Wanted: the outer body of a folding propeller blade that turns clockwise seen from above. Two of them on one rotor lift 14.3 kg at 2,550 rpm and 25.5 kg at 3,400 rpm. The tip circle is 1,040 mm.

The blade swings on an 11.95 mm upright pin, 35 mm from the rotor's axis; measure along the blade from that pin. The hub's middle block begins 17.5 mm inboard of it. Between hub and top plate there are 14.4 mm, of which two washers take 2 mm; leave some play, as damp may swell the blade.

A separate core lies inside. It has an eye 28 mm across and 4.4 mm thick, runs out to 370 mm, and reaches the surface with eight 3 mm pips on each face and in the pin's bore. Your part encloses it everywhere else and bonds to it.

Expect a pull of 4.5 kN, rain, spray and grit. Blades must match in weight. 1,800 a year of this hand.

Twisted, tapering and needed 1,800 times a year with equal weight: that is a moulding. Glass-filled nylon gives the stiffness, and the same nylon in the core lets the two bond. Moulding over the core keeps the skin at the eye to 3.8 mm, so the thick root doesn't sink or hold voids. Beyond 370 mm the blade is about 5 mm thick or less and can be solid.

The eye is 34 mm across, 0.5 mm clear of the hub's block, and 12 mm thick, which leaves 0.4 mm to swell in. Its bore is 12.2 mm.

A narrow oval neck, 28 x 10 mm, follows: 4,500 N / 220 mm² = 20 MPa from the pull alone. The blade rises 16 mm toward its tip, so that the pull also counters much of the lift's bending. The chord grows to 77 mm (73 mm seen from above) at about 100 mm out, then tapers to 14 mm at the clipped tip, 485 mm from the pin. Pitch falls from 19 to 7 degrees, because the outer blade moves faster. Thickness falls from 10 to 1.7 mm and is greatest near the leading edge, which keeps the weight forward against flutter.

The part in build123d (millimetres):

```python
"""Blade CW."""

import math
from bisect import bisect
from functools import cache
from build123d import *

HUB_W = 34
BUSH_D = 12
ROOT_T = 12
BLADE_PLAY = 0.2
BLADE = [  # along the blade, leading edge, trailing edge, pitch angle, thickness, rise, 0 oval to 1 airfoil
    (7, 14, -14, 0, 10, 0, 0), (26, 14, -14, 0, 10, 0, 0), (48, 19, -25, 11, 10, 0.5, 0.7), (72, 25, -43, 19, 10, 1, 1),
    (98, 27, -46, 19, 9.5, 2, 1), (170, 28, -39, 15, 8.5, 5, 1), (280, 27, -28, 11, 6.8, 9, 1), (400, 24, -17, 9, 4.6, 13, 1),
    (450, 20, -12, 8, 3.4, 15, 1), (485, 5, -9, 7, 1.8, 16, 1)]
GATE_FLAT = 0.3
SPAR_SHARE, SPAR_END, SPAR_EYE = 0.42, 370, (28, 4.4)      # the first shot: its share of the thickness, its length, its eye
SPAR_CHORD = ((0.1, 0.9), (0.06, 0.68))       # its place in the chord, in the oval and in the airfoil
PIP_D, PIPS = 3, [(x, c) for x in (48, 145, 250, 330) for c in (0.22, 0.52)]       # they centre it in the second mould
Z = Vector(0, 0, 1)
UP = (Align.CENTER, Align.CENTER, Align.MIN)
CUT = Mode.SUBTRACT


def sin(a): return math.sin(math.radians(a))


def cos(a): return math.cos(math.radians(a))


def tan(a): return math.tan(math.radians(a))


def corners(points, r=0):
    """Each corner of a polygon as the start, middle and end of its rounding. A third number is that corner's radius; r rounds the others."""
    out = []
    for a, b, c in zip(points[-1:] + points[:-1], points, points[1:] + points[:1]):
        corner, radius = Vector(b[:2]), b[2] if len(b) > 2 else r
        u, v = (Vector(a[:2]) - corner).normalized(), (Vector(c[:2]) - corner).normalized()
        half = u.get_angle(v) / 2
        round_it = radius and half < 89.9
        out.append([corner + u * (radius / tan(half)), corner + (u + v).normalized() * (radius / sin(half) - radius), corner + v * (radius / tan(half))] if round_it else [corner])
    return out


def outline(points, plane=Plane.XY, r=0):
    """A closed sketch through the points, on the plane."""
    turns = corners(points, r)
    edges = [e for a, b in zip(turns, turns[1:] + turns[:1]) for e in ([Edge.make_three_point_arc(*a)] if a[1:] else []) + [Edge.make_line(a[-1], b[0])]]
    face = Face(Wire(edges))
    return plane * (face if face.normal_at().Z > 0 else -face)


def rod(d, length, starts, along=Z, mode=Mode.ADD):
    with Locations([Plane(p, z_dir=along) for p in starts]):
        Cylinder(d / 2, length, align=UP, mode=mode)


def bore(d, depth, mouths, along=-Z):
    rod(d, depth, mouths, along, CUT)


def spin(profile, mode=Mode.ADD): revolve(outline(profile, Plane.XZ), Axis.Z, mode=mode)      # profile: (r, z)


def between(rows, x):
    """The row at x, on curves through the given rows that never overshoot them."""
    rates = [[(v - u) / (b[0] - a[0]) for u, v in zip(a, b)] for a, b in zip(rows, rows[1:])]
    slopes = [rates[0], *([2 * p * q / (p + q) if p * q > 0 else 0 for p, q in zip(a, b)] for a, b in zip(rates, rates[1:])), rates[-1]]
    k = min(max(bisect([r[0] for r in rows], x) - 1, 0), len(rows) - 2)
    h = rows[k + 1][0] - rows[k][0]
    t = (x - rows[k][0]) / h
    return [(1 + 2 * t) * (1 - t) ** 2 * a + t * (1 - t) ** 2 * h * p + t * t * (3 - 2 * t) * b + t * t * (t - 1) * h * q
            for a, b, p, q in zip(rows[k], rows[k + 1], slopes[k], slopes[k + 1])]


BLADE_STATIONS = [7, 16, 26, 37, 48, 60, 72, 85, 100, 120, 145, 175, 210, 250, 290, 330, 370, 405, 432, 453, 470, 485]


def blade_stations(spar): return [x for x in BLADE_STATIONS if x <= SPAR_END or not spar]


def blade_faces(x, hand, spar=False):
    """Upper and lower face of the section at x, each a curve from the leading to the trailing edge."""
    _, lead, trail, pitch, thick, rise, foil = between(BLADE, x)
    start, end = [a + (b - a) * foil for a, b in zip(*SPAR_CHORD)] if spar else (0, 1)
    curves = []
    for s in (1, -1):
        points = []
        for k in range(11):
            u = (1 - cos(18 * k)) / 2
            oval = 2 * math.sqrt(u * (1 - u))
            half = thick / 2 * (SPAR_SHARE * math.sqrt(oval) * (1 + foil * (0.3 - 0.7 * u)) if spar else oval * (1 + foil * (0.42 - 1.4 * u + 0.3 * u * u) / 0.95))
            c = start + (end - start) * u
            y = lead + (trail - lead) * c
            points.append(Vector(x, hand * y, rise + y * tan(pitch) + foil * 0.1 * (lead - trail) * c * (1 - c) + s * half))
        curves.append(Edge.make_spline(points, parameters=list(range(11))))
    return curves


@cache
def blade_wing(hand, spar=False):
    with BuildPart() as p:
        loft([Face(Wire(blade_faces(x, hand, spar))) for x in blade_stations(spar)])
    return p.part


def blade_root(spar=False):
    wide, thick = SPAR_EYE if spar else (HUB_W, ROOT_T)
    with BuildPart() as p:
        spin([(0, -thick / 2), (wide / 2 - 0.2, -thick / 2), (wide / 2, 0), (wide / 2 - 0.2, thick / 2), (0, thick / 2)])
        split(bisect_by=Plane.YZ.offset(GATE_FLAT - wide / 2))
    return p.part


def pip_rods(hand):
    with BuildPart() as p:
        rod(PIP_D, 60, [(x, hand * (lead + (trail - lead) * c), -30) for x, c in PIPS for _, lead, trail, *_ in [between(BLADE, x)]])
    return p.part


hand = -1

with BuildPart() as p:
    add([blade_wing(hand), blade_root()])
    add([blade_wing(hand, True), blade_root(True), pip_rods(hand)], mode=CUT)
    bore(BUSH_D + BLADE_PLAY, ROOT_T, [(0, 0, ROOT_T / 2)])

result = p.part
```
